The inner bone of a powered finger. Put the origin at the knuckle pivot, x toward the fingertip, angles positive toward the back of the hand.

The fingertip pivots at x = 37 mm. Both pivots are 3 mm dowel pins, held in this part, and run in bushes 10 mm long in the knuckle and the fingertip. The drive link pulls on a 2 mm pin, 14 mm long and also held here, 9.5 mm from the origin at -45 degrees, through a bush 10 mm long. Two crossing links, 10 mm over their outsides, run through the finger from a point 7 mm out at 20 degrees to one on the fingertip, 6.5 mm from its pivot at -65 degrees.

The knuckle bends 90 degrees and the fingertip 99. Fingers stand 18 mm apart and mustn't rub. The drive pin carries 660 N with a heavy bag, and 1250 N at most before the drive link breaks. The part is seen and gets knocked and wet. 800 a year.

Both joints and two links have to pass through the middle, so the segment is a channel: two walls joined across the back. It is 15 mm wide, which leaves 3 mm to the next finger, and 1 mm between the caps on the pins' ends. The inside is 10.2 mm, for 10 mm bushes and links.

That leaves walls of 2.4 mm. The drive pin is 14 mm long, so it reaches 1.9 mm into each, and presses on them with 1250 / (2 x 3.8) = 164 MPa at most, which 7075 aluminium carries easily and a printed plastic wouldn't. The outline and windows are milled from the sides, the channel from below and above. All three pivots are reamed from one side, in line through both walls, 0.02 mm under size to grip their pins.

The back joins the walls only from x = 11.5 to 24 mm and is up to 2.4 mm thick. Both ends stay open so that knuckle and fingertip can swing. An ear reaches down to the drive pin, and near the far end the walls drop to guard the crossing links. Each wall has a 15 x 2.9 mm window. Outer edges are rounded by 1 mm.

The part in CadQuery (millimetres):

```python
"""First segment."""

import math
import cadquery as cq

LEAD_IN = 0.3
PRESS = 0.02
FINGER_W = 15
FORK_W = 10.2
SEGMENT_L = 37
CRANK = 9.5 * complex(math.cos(math.radians(-45)), math.sin(math.radians(-45)))  # the clevis pin, on the first segment
PIVOT_D = 3
PIN_D = 2
HUB_R, END_R, EAR_R, GUARD, GUARD_R = 5.5, 5, 3, 34 - 8.3j, 2.2
WEB, WEB_Z, WEB_R, WINDOW, WINDOW_AT, SEGMENT_EDGE = (11.5, 24), 6.1, 3.2, (15, 2.9), (17, 3), 1


def turn(angle):
    return complex(math.cos(angle), math.sin(angle))


def belt(*wheels):
    """A taut line round circles (centre, radius), taken anticlockwise; a negative radius is hollow."""
    normals = [(b - a) / abs(b - a) * turn(-math.acos((r - s) / abs(b - a))) for (a, r), (b, s) in zip(wheels, wheels[1:] + wheels[:1])]
    last, last_r = wheels[-1]
    p = last + last_r * normals[-1]
    outline = cq.Workplane("XZ").moveTo(p.real, p.imag)
    for (c, r), start, end in zip(wheels, normals[-1:] + normals, normals):
        ratio = end / start
        sweep = math.copysign(math.copysign(1, r) * math.atan2(ratio.imag, ratio.real) % math.tau, r)
        a, m, b = c + r * start, c + r * start * turn(sweep / 2), c + r * end
        outline = outline.lineTo(a.real, a.imag).threePointArc((m.real, m.imag), (b.real, b.imag))
    return outline.close()


def pivot(part, p, d):
    """A reamed hole across the part, at p in its side plane, with a lead-in."""
    side = cq.Workplane("ZX", origin=(0, FINGER_W / 2, 0))
    return part.copyWorkplane(side).pushPoints([(p.imag, p.real)]).cskHole(d, d + 2 * LEAD_IN, 90)


def make_first_segment():
    """A bright channel with an arched back, a window in each wall, a crank ear, and a guard over the links."""
    segment = (
        belt((0j, HUB_R), (CRANK, EAR_R), (19 - 12.5j, -8), (GUARD, GUARD_R), (complex(SEGMENT_L), END_R), (32.5 + 11.5j, -7), (20.5 - 1.5j, 10), (11 - 1.5j, 10))
        .extrude(FINGER_W / 2, both=True)
        .faces("|Y").edges().fillet(SEGMENT_EDGE)
    )
    channel = cq.Workplane().box(60, FORK_W, WEB_Z + 15, centered=(False, True, False)).translate((-10, 0, -15))
    ends = (
        cq.Workplane()
        .pushPoints([(WEB[0] - 15, 0), (WEB[1] + 15, 0)])
        .rect(30, FORK_W)
        .extrude(15)
        .edges("|Z").fillet(WEB_R)
    )
    window = cq.Workplane("XZ").center(*WINDOW_AT).slot2D(*WINDOW).extrude(FINGER_W, both=True)
    segment = segment.cut(channel).cut(ends).cut(window)
    for p, d in ((0j, PIVOT_D), (complex(SEGMENT_L), PIVOT_D), (CRANK, PIN_D)):
        segment = pivot(segment, p, d - PRESS)
    return segment


result = make_first_segment()
```
